Copper terminal blocks feed current into a welding gun's jaws. Two long screws hold each block, and their hard spring washers would score the copper as it heats and cools thousands of times a day.

- Block's outer face: 24 x 58 mm, aged CuCr1Zr copper, which yields at 400 MPa.
- Screws: two M8 on the long centreline, 40 mm apart.
- On each screw: a conical spring washer, 18 mm across.
- Clamping force: about 18 kN a screw, to be kept through the heat cycles.
- Cooling hoses run close by, so expect drips as well as spatter.
- 800 a year; must be replaceable with ordinary tools.

Under a bare washer, 18 kN would press on about 190 mm² of copper, or 94 MPa. That is a quarter of the block's yield, and this copper barely creeps at it; but the washers' rims would score the block. A plate under both screws takes the scores instead, and spreads the load. At 30° through 4.76 mm of steel, each washer's 18 mm grows to 23.5 mm. Less the screw's hole and the sliver past the block's end, that is about 340 mm² of copper a screw, or 53 MPa.

I make it 24 x 60 mm, as wide as the block and 1 mm past it at each end, so the whole face is covered, though the middle between the washers carries little. At 4.76 mm thick it is a standard sheet and stiff enough to bridge the short way from a washer's rim to the plate's edge. The 8.5 mm holes leave the screws free.

The material is 304 stainless. It stands drips without plating, which spatter and the washers would scratch through. Laser cutting makes outline and holes in one pass, and tumbling removes the burrs that would otherwise bite into the copper. The piece is symmetrical and cannot be fitted the wrong way round.

The model, in CadQuery:

```python
"""Block plate."""

import cadquery as cq

BLOCK_HALF = 12
BLOCK_SCREWS = [(0, -20), (0, 20)]
THICKNESS = 4.76

result = (
    cq.Workplane("XY")
    .rect(2 * BLOCK_HALF, 60)
    .extrude(THICKNESS)
    .edges("|Z")
    .fillet(2)
    .faces(">Z")
    .workplane(origin=(0, 0, THICKNESS))
    .pushPoints(BLOCK_SCREWS)
    .hole(8.5)
)
```
